- Ends the swing of a robot's tow arm at 90° each way, by meeting one of two fixed buffers.
- Datum: swivel axis, and the underside of the arm's 10 mm aluminium floor above.
- The floor has two holes countersunk for M8 screws, at 142 mm radius, 12 mm either side of the arm's centre line.
- Buffers: polyurethane, 20 mm across, centred at 142 mm radius and 16 mm below the datum. With the arm at 90°, each buffer's face is 22 mm from the arm's centre line.
- Worst push: 3.5 kN, when the robot drives on against a held cart.
- Free room: 32 mm down to a fixed disc; radius 123 to 190 mm.
- Indoors, dry. 300 a year.

The push is 3.5 kN, sideways, 16 mm below the face that the piece hangs from. A plain block resists that best. I cut it from 20 mm 6061 plate by laser, so its outline needs no milling, and tap it in the edge.

It is 44 mm wide, which puts each side face 22 mm from the centre line, where the buffers stand at 90°. The 20 mm thickness matches the buffer's diameter. At 28 mm high it backs the whole buffer, which ends 26 mm down, and clears the disc by 4 mm.

Two M8 threads, 17 mm deep and 24 mm apart, take countersunk screws, whose cones carry the shear without play: 1.75 kN each. The tilting moment is 3.5 kN × 16 mm = 56 N m. About the far edge, the screw nearer the buffer has a 34 mm lever and takes roughly 1.6 kN, little for an M8 thread that deep in aluminium.

The part in build123d (millimetres):

```python
"""Stop dog. Hangs under the arm's floor on two countersunk screws, whose cones take the shear.

The origin lies on the floor's underside, on the arm's centre line, 142 mm out from the swivel axis. x runs across the arm, and z up.
"""

from math import radians, sin, tan
from build123d import *

SIDES = (1, -1)
PITCH = {3: 0.5, 4: 0.7, 5: 0.8, 6: 1.0, 8: 1.25, 22: 1.0}


def both(points):
    """The points and their mirror images across x = 0."""
    return [(s * p[0], *p[1:]) for s in SIDES for p in points]


SWING_STOP_T = 20
DOG_L = 44
DOG_H = 28
DOG_BOLTS = both([(12, 0)])
CUT = Mode.SUBTRACT


def end(y):
    """The plane at y, drawn in (x, z); it extrudes toward -y."""
    return Plane.XZ.offset(-y)


def spots(points, way):
    """Places on a face, with z pointing out of it: holes go in there, and screws sit there."""
    return [Location(Plane(p, z_dir=way)) for p in points]


def above(z, points):
    return spots([(x, y, z) for x, y in points], (0, 0, 1))


def tap(places, m, depth):
    """Blind threads, with the tap drill two and a half pitches deeper."""
    core, deep = (m - PITCH[m]) / 2, depth + 2.5 * PITCH[m]
    rim = [(0, 0), (m / 2, 0), (m / 2, -depth), (core, -depth), (core, -deep), (0, -deep - core / tan(radians(59)))]
    with Locations(*places):
        add(Solid.revolve(Face(Wire.make_polygon([(r, 0, z) for r, z in rim])), 360, Axis.Z), mode=CUT)


def rounded(corners):
    """A flat face through corners (x, y) or (x, y, radius)."""
    ends = []
    for k, c in enumerate(corners):
        p = Vector(*c[:2])
        a, b = ((Vector(*corners[i % len(corners)][:2]) - p).normalized() for i in (k - 1, k + 1))
        r, half = c[2] if len(c) > 2 else 0, radians(a.get_angle(b)) / 2
        ends.append((p + a * (r / tan(half)), p + (a + b).normalized() * (r / sin(half) - r), p + b * (r / tan(half))) if r else (p, None, p))
    edges = []
    for (start, mid, stop), following in zip(ends, ends[1:] + ends[:1]):
        edges += [Edge.make_three_point_arc(start, mid, stop)] if mid else []
        edges += [Edge.make_line(stop, following[0])] if (following[0] - stop).length > 1e-6 else []
    return Face(Wire(edges))


def profile(corners, mode=Mode.ADD):
    add(rounded(corners), mode=mode)


def symmetric(half):
    """A whole outline from its half at +x."""
    return [*half, *[(-c[0], *c[1:]) for c in half[::-1]]]


with BuildPart() as dog:
    with BuildSketch(end(SWING_STOP_T / 2)):
        profile(symmetric([(DOG_L / 2, 0), (DOG_L / 2, -DOG_H, 2)]))
    extrude(amount=SWING_STOP_T)
    tap(above(0, DOG_BOLTS), 8, 17)

result = dog.part
```
